Please design the holder for the home switch of a sliding printer bed. It goes on top of the rail, a profile 40 mm wide.

Measure from the rail's centre line and its rear end. The upper face has an M4 nut slot 10 mm right of centre, about 9 mm wide at the surface and narrowing to 6.2. A 6 mm belt runs along the centre, about 3 mm above the rail. The bed's stop face ends its travel 44 mm ahead of the rail's end; it reaches from 5 left to 15 right.

The switch is 20 x 10 x 6.4 and lies flat, lever forward. Its two M2 x 10 screws are 9.5 apart, and their line belongs 8.6 mm behind the stop face's last position. The lever is 16 mm long. Its free end must meet that face, and its hinge lies 8.6 mm right of the screws' middle. Forces are a few newtons. 3,000 a year.

The switch has to lie beside the belt, with its screws 35.4 mm ahead of the rail's end. A flat 2 mm DC01 plate does that: laser-cut, tapped and powder-coated, with no bend.

The plate's left edge is 4 mm from the centre line, 1 mm clear of the belt. The switch's middle is at 16.8 mm, so that its lever ends in front of the stop face. That position also suits the screws. They come through the plate by 1.6 mm; the left tip drops into the rail's slot, and the right one passes outside the rail's edge. The holes are tapped M2, because there is no room for nuts below.

Under the switch the plate reaches 26.8 mm from the centre line, then it narrows to 17 mm, within the rail. Two M4 screws, 8 and 20 mm from the rail's end, go into slot nuts. Two keep the plate from turning when the bed strikes the lever, and the slot lets it slide to set the home position.

The model, in build123d:

```python
"""Y switch plate. x = 0 is the rail's centre line and z = 0 its upper face; y runs to the rear, and the rail's rear end is at y = 160."""

from build123d import *

SIDES = (-1, 1)
CLEAR = {2: 2.4, 3: 3.4, 4: 4.5, 5: 5.5}
MEDIUM = 2
MODULE = 20
HALF = MODULE / 2
STROKE_Y = 220
NOZZLE_Y = -53
Y_WHEEL_V = (-22, 48)  # front and rear pair, from the middle of the bed
SWITCH_PITCH = 9.5
SWITCH_HOME = 8.6
SWITCH_HOLES = [s * SWITCH_PITCH / 2 for s in SIDES]
BED_Y = NOZZLE_Y
Y_WHEEL_EDGE = 11
Y_BARS = [v + s * Y_WHEEL_EDGE for v, s in zip(Y_WHEEL_V, SIDES)]  # front and rear edge of the bed's sliding carriage; the rear one is the stop face
Y_SWITCH_X, Y_SWITCH_SCREWS = 16.8, (140, 152)
Y_OVERRUN = 2  # extra travel at the front; it doesn't affect this plate
Y_RANGE = [-STROKE_Y / 2 - Y_OVERRUN, STROKE_Y / 2]
Y_SWITCH_Y = BED_Y + Y_BARS[1] + Y_RANGE[1] + SWITCH_HOME


def outline(*corners):
    """A face from its corners, (x, y) or (x, y, radius)."""
    with BuildSketch() as face:
        Polygon(*[c[:2] for c in corners], align=None)
        for x, y, radius in (c for c in corners if len(c) == 3):
            fillet(face.vertices().sort_by_distance((x, y, 0))[0], radius)
    return face.sketch


def holes(d, places):
    """Round holes in the sketch at hand."""
    with Locations(*places):
        Circle(d / 2, mode=Mode.SUBTRACT)


near, far, x = Y_SWITCH_Y - 4, Y_SWITCH_SCREWS[1] + 6, Y_SWITCH_X + 10
with BuildPart() as plate:
    with BuildSketch():
        add(outline((4, near, 2), (x, near, 2), (x, near + 12, 2), (MODULE - 3, near + 20, 3), (MODULE - 3, far, 2), (4, far, 2)))
        holes(2, [(Y_SWITCH_X + k, Y_SWITCH_Y) for k in SWITCH_HOLES])
        holes(CLEAR[4], [(HALF, y) for y in Y_SWITCH_SCREWS])
    extrude(amount=MEDIUM)

result = plate.part
```
